A robot's cables rise through the middle of its swing axis, and this part keeps them off the turning drive and the grease in. It stands fixed in the iron base, in a 100 mm bore that runs 22 mm down through the wall from a flat face, our datum. Around it, from 74 to 240 mm above that face, a drive sleeve of 110 mm bore turns at up to 650 rpm; from 270 to 282 mm a 100 mm lip seal in the turret rubs on it at 17 rpm. Inside go lines of 30, 16, 12 and 8 mm, gripped at the bottom by a split rubber plug of 87 mm. It carries no other load, and 300 are needed a year.

The part needs a firm foot, a smooth land for the lip and a wide bore. I turn it from thick C45 tube and leave the 86 mm bore as supplied, since only cables and the rubber plug touch it.

The foot is ground to 100.08 mm, a press fit in the base. Above it the tube grows to 104 mm, so a 2 mm shoulder lands on the datum face and sets the height. The 104 mm body leaves 3 mm all round to the drive sleeve.

From 258 mm up the outside is 100 mm again and ground for the seal. This land ends at 292 mm, 10 mm above the seal, and a 1.5 mm chamfer leads the lip on. The wall is 7 mm at the foot and 9 mm in the body. Both ends of the bore are chamfered 2 mm so that they don't cut the cables.

The model, in CadQuery:

```python
"""Guard tube. z runs up from the underside of the base, so the datum face, on which the shoulder lands, is at z = 132."""

import cadquery as cq

BASE_TOP = 140
BASE_CEILING = 110
GUARD_TUBE_D = 100
GUARD_SEAL_Z = 402
PRESS = 0.01

GUARD_TOP = 424

# The profile of (radius, height)
profile = [
    (43, BASE_CEILING),
    (GUARD_TUBE_D / 2 + 4 * PRESS, BASE_CEILING),
    (GUARD_TUBE_D / 2 + 4 * PRESS, BASE_TOP - 8),
    (52, BASE_TOP - 8),
    (52, GUARD_SEAL_Z - 14),
    (GUARD_TUBE_D / 2, GUARD_SEAL_Z - 12),
    (GUARD_TUBE_D / 2, GUARD_TOP),
    (43, GUARD_TOP),
]

result = (
    cq.Workplane("XZ")
    .polyline(profile)
    .close()
    .revolve(360, (0, 0), (0, 1))
    .faces("<Z or >Z")
    .edges(cq.selectors.RadiusNthSelector(0))
    .chamfer(2)
    .faces("<Z")
    .edges(cq.selectors.RadiusNthSelector(-1))
    .chamfer(1)
    .faces(">Z")
    .edges(cq.selectors.RadiusNthSelector(-1))
    .chamfer(1.5)
)
```
